A welding robot's forearm joins the elbow joint to the first wrist joint, whose axes are parallel and 240 mm apart. The elbow lets it in from the side, so the link has to turn through 90°. Origin: on the elbow's axis; z points to the wrist.

- Elbow: joint face at y = −56, square to the elbow's axis. Its spigot is Ø79.96 × 8.5 and takes 16 radial M3 screws, 4.2 mm from the face, in pairs 7.5° to each side of the dowel and of every 45° from it, and a 3 mm dowel 37 mm off-axis toward the wrist. A band covers the screws on a Ø88 neck.
- Wrist: joint face at z = 191, with an 80 mm skin, a 70 mm bore 8.5 mm deep, eight radial M3 screws, evenly spaced, 4.2 mm from the face and the nearest 22.5° from the dowel, and a 3 mm dowel 32 mm off-axis toward −x.
- Cables pass from end to end.
- Brake stop at the elbow: 145 N m.
- Outdoors and in workshops, IP54. 300 a year; low mass counts.

A hollow bend that is wider inside than at its openings can't be bored, so it is cast in A356 round a sand core. At 300 a year a pattern and core box are enough tooling. The core is held through the two open ends, Ø66 and Ø56.

The skin starts at Ø90 at the elbow, follows a bend of 47.5 mm radius and runs on as a Ø80 tube. From the middle of the bend the wall is 4.5 mm. In the Ø80 tube a brake stop gives 145,000 / 19,100 = 7.6 MPa, so the wall is set by casting and not by strength.

Toward both ends the hollow narrows, which leaves metal for the couplings. The elbow end is bored 80 mm, 8.5 mm deep, inside a Ø88 neck with countersunk screw holes. The wrist end is a Ø69.96 spigot with a 7 mm wall for the M3 threads. Both couplings are machined.

At one place the metal runs short: on the inside of the bend the elbow's dowel hole, 4 mm deep, breaks into the hollow from about 2 mm down. The 6 mm dowel stands 3 mm in it and bears on its flanks for nearly all of that, so it still sets the angle. The edge inside must be deburred, as cables pass it.

A small dimple near the elbow seam marks the joint's zero.

The part in CadQuery (millimetres):

```python
"""Forearm."""

import math
import cadquery as cq

FOREARM = 240
CLEAR = {2: 2.4, 2.5: 2.9, 3: 3.4, 4: 4.5, 5: 5.5, 6: 6.6}
SUNK_HEAD = 2.24  # ISO 10642, in diameters
LEAD = 0.5  # lead-in chamfer
BREAK = 0.3
PLAY = 0.04  # off a spigot's diameter
TIGHT = 0.02  # interference of a pressed shaft or pin
SPIGOT = 8.5
BAND_T = 1
COUPLING_SCREW = 3
COUPLING_Z = -4.2
DOWEL = 3
DOWEL_HOLE = 3.1
DOWEL_DEPTH = 4
MARK_D, MARK_DEPTH, MARK_Z = 2, 0.6, 6  # zero marks on both sides of each joint's seam


class Joint:
    """The coupling sizes of a joint module."""

    def __init__(self, d, port, coupling):
        self.port, self.coupling = port, coupling
        self.r = d / 2
        self.neck = self.r - BAND_T  # under the band
        self.pilot = self.r - 5  # coupling spigot
        self.throat = self.r - 12  # inside a coupling
        self.dowel_r = self.r - 8


LARGE = Joint(d=90, port=56, coupling=[a + side * 7.5 for a in range(0, 360, 45) for side in (-1, 1)])
SMALL = Joint(d=80, port=49, coupling=[a + 22.5 for a in range(0, 360, 45)])
FOREARM_L = FOREARM - SMALL.port
FOREARM_WALL = 4.5
ELBOW_R = LARGE.port - SPIGOT
ELBOW_ROWS = ((0, 45), (15, 44.5), (30, 43.5), (45, 42), (60, 41), (75, 40.3), (90, 40))  # angle round the bend, radius

ELBOW_PORT = cq.Plane(origin=(0, -LARGE.port, 0), xDir=(1, 0, 0), normal=(0, -1, 0))
FOREARM_END = cq.Plane(origin=(0, 0, FOREARM_L), xDir=(0, -1, 0), normal=(0, 0, -1))


def radial(r, angles, z):
    """Places round a cylinder; their z points out of the work."""
    return [cq.Location((0, 0, 0), (0, 0, 1), a) * cq.Location((r, 0, z), (0, 1, 0), 90) for a in angles]


def at_places(plane, places, tool):
    return cq.Workplane(plane).pushPoints(places).eachpoint(lambda loc: tool.moved(loc), True)


def drill(d, depth, top=0):
    return cq.Solid.makeCylinder(d / 2, depth, cq.Vector(0, 0, top - depth), cq.Vector(0, 0, 1))


def elbow_loft(radii):
    """A loft through circles that fan round the elbow's bend."""
    sections = []
    for (angle, _), r in zip(ELBOW_ROWS, radii):
        c, s = math.cos(math.radians(angle)), math.sin(math.radians(angle))
        plane = cq.Plane(origin=(0, ELBOW_R * (s - 1), ELBOW_R * (1 - c)), xDir=(0, -s, c), normal=(0, c, s))
        sections.append(cq.Workplane(plane).circle(r).val())
    return cq.Workplane(obj=cq.Solid.makeLoft(sections))


def forearm_skin():
    bend = elbow_loft([r for _, r in ELBOW_ROWS])
    tube = cq.Solid.extrudeLinear(bend.faces(">Z").val(), cq.Vector(0, 0, FOREARM_L - 0.1 - ELBOW_R))
    return bend.union(tube)


def forearm_room():
    """The cored hollow, which narrows to the couplings at both ends"""
    inner = SMALL.r - FOREARM_WALL
    bend = elbow_loft([LARGE.throat, LARGE.throat + 3.5, LARGE.throat + 5] + [r - FOREARM_WALL for _, r in ELBOW_ROWS[3:]])
    mouth = cq.Solid.extrudeLinear(bend.faces("<Y").val(), cq.Vector(0, -SPIGOT, 0))
    tube = cq.Solid.extrudeLinear(bend.faces(">Z").val(), cq.Vector(0, 0, FOREARM_L - 25 - ELBOW_R))
    narrowing = (
        cq.Workplane("XZ")
        .polyline([
            (0, FOREARM_L - 25),
            (inner - 0.1, FOREARM_L - 25),
            (SMALL.throat, FOREARM_L - 3),
            (SMALL.throat, FOREARM_L + SPIGOT),
            (0, FOREARM_L + SPIGOT),
        ])
        .close()
        .revolve(360, (0, 0, 0), (0, 1, 0))
    )
    return bend.union(mouth).union(tube).union(narrowing)


spigot_r = SMALL.pilot - PLAY / 2
neck = cq.Workplane(ELBOW_PORT).circle(LARGE.neck).extrude(-SPIGOT)
spigot = (
    cq.Workplane("XZ")
    .polyline([
        (0, FOREARM_L - 1),
        (spigot_r, FOREARM_L - 1),
        (spigot_r, FOREARM_L + SPIGOT - LEAD),
        (spigot_r - LEAD, FOREARM_L + SPIGOT),
        (0, FOREARM_L + SPIGOT),
    ])
    .close()
    .revolve(360, (0, 0, 0), (0, 1, 0))
)
part = forearm_skin().union(neck).union(spigot).cut(forearm_room())

# The female half of the elbow's coupling
socket = (
    cq.Workplane("XY", origin=(0, -LARGE.port, 0))
    .polyline([
        (0, SPIGOT),
        (LARGE.pilot, SPIGOT),
        (LARGE.pilot, LEAD),
        (LARGE.pilot + 2 * LEAD, -LEAD),
        (0, -LEAD),
    ])
    .close()
    .revolve(360, (0, 0, 0), (0, 1, 0))
)
head = SUNK_HEAD * COUPLING_SCREW / 2
tip = COUPLING_SCREW / 4
sink_h = head + BREAK - tip
sink = cq.Solid.makeCone(tip, head + BREAK, sink_h, cq.Vector(0, 0, BREAK - sink_h), cq.Vector(0, 0, 1))
screws = radial(LARGE.neck - 0.1, LARGE.coupling, COUPLING_Z)
part = (
    part.cut(socket)
    .cut(at_places(ELBOW_PORT, screws, drill(CLEAR[COUPLING_SCREW], LARGE.neck - LARGE.pilot + 1)))
    .cut(at_places(ELBOW_PORT, screws, sink))
    .cut(cq.Workplane(ELBOW_PORT).workplane(offset=-SPIGOT).center(0, LARGE.dowel_r).circle(DOWEL_HOLE / 2).extrude(-DOWEL_DEPTH))
)

# Threads and dowel hole of a coupling's male half
threads = radial(SMALL.pilot + LEAD, SMALL.coupling, COUPLING_Z)
part = (
    part.cut(at_places(FOREARM_END, threads, drill(COUPLING_SCREW, SMALL.pilot - SMALL.throat + 1)))
    .cut(
        cq.Workplane("XY", origin=(-SMALL.dowel_r, 0, FOREARM_L + SPIGOT))
        .circle((DOWEL - TIGHT) / 2)
        .extrude(-DOWEL_DEPTH)
    )
)

# Zero mark
mark = radial(SMALL.r, [-90], ELBOW_R + MARK_Z)
part = part.cut(at_places(cq.Plane.XY(), mark, drill(MARK_D, MARK_DEPTH + LEAD, LEAD)))

result = part
```
